This is the front half of a tilting camera head. It carries the optics and both stub shafts.

Datum: the head's centre, x forward, y left along the tilt axis, z up. The stub shafts seat at y = 20.5 and -20.5. Each has a 23 mm flange, a pilot of 5.98 mm, 1.8 long, and four M2 screws at x and z = ±5. The fork's cheeks are at y = ±21.2, and its crown is flat at z = 28.8. A rear half joins at x = 0 with M2 screws at y = ±11, z = -17.

- Thermal camera: lens 17 mm, at y = -5.5, z = 0; window 18 x 1.
- Two daylight cameras: lenses 10 mm, at y = 10.8, z = ±7; windows 11 x 1.
- All lenses end at x = 18.5.

The head tilts from 10 degrees up to 90 down and needs a hard stop past the upper end. It weighs about 90 g and sees 45 g in a landing, so 20 N a side. Dust and damp stay out. 200 a year.

Both bearings depend on the stub shafts being in line. If each half of the head carried one, the joint between them would spoil that. So both sit on this half, in one 6 mm bore reamed straight through, on round ears faced square to it.

The rest is a light housing with bosses, seats and lips, which suits sintered PA12. The drum has a 28 mm radius and 1.2 mm walls, and is 41 mm wide, 0.7 mm clear of each cheek. The flat front lies at x = 20.5 and is 5 mm thick, enough to locate the lenses. The windows are let in 1 mm, flush, and bonded.

Each ear is 24 mm across, with bosses for four M2 inserts. Two more inserts take the rear half's screws, and lips at the parting line locate it.

The printed halves alone wouldn't keep out dust and damp: the lips have 0.1 mm of play and end at y = ±14, and the stub shafts' 3.5 mm bores open into the head. The ears' eight insert holes do too, being 4.5 mm deep in 4 mm bosses. So a 1 mm bead of neutral-cure silicone goes on all edges and screw bosses where the halves meet, and round the ears, before the head is closed. What squeezes out is wiped flush, as the cheeks are only 0.7 mm away. The stub shafts' screws go in with the same silicone on their threads, and the pilots, which have 0.02 mm of play, with a thin film of it. It also plugs both bores, but only the inner 3 mm of their 12: the cables, which run through the right one, need the rest to twist in as the head tilts.

A rib on the rim reaches a radius of 30 mm. It meets the crown at about 13 degrees up, just past the working range.

The model, in build123d:

```python
"""Head front. Carries the cameras, and both trunnions on two round ears that are faced and reamed in line."""

from build123d import *

INSERTS = {2: (3, 3), 3: (4, 4), 4: (5, 6)}  # heat-set inserts by thread: hole, length
HEAD_R, HEAD_HALF, HEAD_FACE, HEAD_WALL, HEAD_EDGE = 28, 20.5, 20.5, 1.2, 3
HEAD_SCREWS = [(11, -17), (-11, -17)]
HEAD_EAR, PILOT_D, PILOT_L = 24, 6, 1.8  # both trunnions sit on the front half, with pilots in one reamed bore
THERMAL_AT, THERMAL_LENS, THERMAL_WINDOW = (-5.5, 0), 17, 18
DAY_AT, DAY_LENS, DAY_WINDOW = [(10.8, 7), (10.8, -7)], 10, 11
LENS_END = HEAD_FACE - 2
TRUNNION_SCREWS = [(5, 5), (-5, -5), (5, -5), (-5, 5)]


def block(x0, x1, y0, y1, z0, z1):
    return Solid.make_box(abs(x1 - x0), abs(y1 - y0), abs(z1 - z0), Plane((min(x0, x1), min(y0, y1), min(z0, z1))))


def rod(d, start, end):
    way = Vector(end) - Vector(start)
    return Solid.make_cylinder(d / 2, way.length, Plane(start, z_dir=way))


def outline(points, radii=None):
    """Face through corners, each rounded by its radius."""
    face = Face(Wire.make_polygon([(*p, 0) for p in points]))
    for point, radius in zip(points, radii or []):
        if radius:
            face = face.fillet_2d(radius, [min(face.vertices(), key=lambda v: (Vector(v) - Vector(point)).length)])
    return face if face.normal_at().Z > 0 else -face


def insert_hole(d, at, outward, deeper=1.5):
    """Hole for a heat-set insert that lies flush at that point."""
    hole, length = INSERTS[d]
    return rod(hole, Vector(at) + Vector(outward) * 0.01, Vector(at) - Vector(outward) * (length + deeper))


def head_body(inset=0.0):
    r, half = HEAD_R - inset, HEAD_HALF - inset
    return Rot(90, 0, 0) * Solid.revolve(Plane.XZ * outline([(0, -half), (r, -half), (r, half), (0, half)], [0, HEAD_EDGE - inset, HEAD_EDGE - inset]), 360, Axis.Z)


def head_shell(way):
    """The front (1) or rear (-1) half of the head, with a stop rib that meets the crown."""
    with BuildPart() as shell:
        add(head_body() & block(0, HEAD_FACE if way > 0 else -40, -40, 40, -40, 40))
        add(head_body(HEAD_WALL) & block(-40, HEAD_FACE - 5, -40, 40, -40, 40), mode=Mode.SUBTRACT)
        add(Rot(0, 31 if way > 0 else -111, 0) * block(-1, 1, -4, 4, HEAD_R - 0.6, HEAD_R + 2))
        for y, z in HEAD_SCREWS:
            add(rod(6.6, (0, y, z), (way * 30, y, z)) & head_body(0.6) & block(-40, HEAD_FACE - 1, -40, 40, -40, 40))
            add([insert_hole(2, (0, y, z), (-1, 0, 0), 3)] if way > 0 else [rod(2.3, (0, y, z), (-30, y, z)), rod(4.4, (-4, y, z), (-30, y, z))], mode=Mode.SUBTRACT)
    return shell.part


with BuildPart() as front:
    add(head_shell(1))
    for side in (1, -1):
        face = side * HEAD_HALF
        add([rod(d, (0, face, 0), (0, face - side * depth, 0)) for d, depth in ((HEAD_EAR, HEAD_WALL), (PILOT_D + 5, PILOT_L + 0.2))])
        for x, z in TRUNNION_SCREWS:
            add(rod(6, (x, face - side * 4, z), (x, face, z)))
            add(insert_hole(2, (x, face, z), (0, side, 0)), mode=Mode.SUBTRACT)
    add(rod(PILOT_D, (0, -30, 0), (0, 30, 0)), mode=Mode.SUBTRACT)
    add((head_body(HEAD_WALL - 0.3) - head_body(HEAD_WALL + 1)) & block(0, 2, -14, 14, -40, 40))
    add((head_body(HEAD_WALL + 0.1) - head_body(HEAD_WALL + 1)) & block(-2, 1, -14, 14, -40, 40))  # lips that locate the rear half; silicone seals the joint
    for (y, z), lens, window in [(THERMAL_AT, THERMAL_LENS, THERMAL_WINDOW), *((at, DAY_LENS, DAY_WINDOW) for at in DAY_AT)]:
        for d, first, last in ((lens + 0.2, HEAD_FACE - 6, LENS_END), (lens - 2, HEAD_FACE - 6, HEAD_FACE), (window + 0.3, HEAD_FACE - 1, HEAD_FACE)):
            add(rod(d, (first, y, z), (last, y, z)), mode=Mode.SUBTRACT)

result = front.part
```
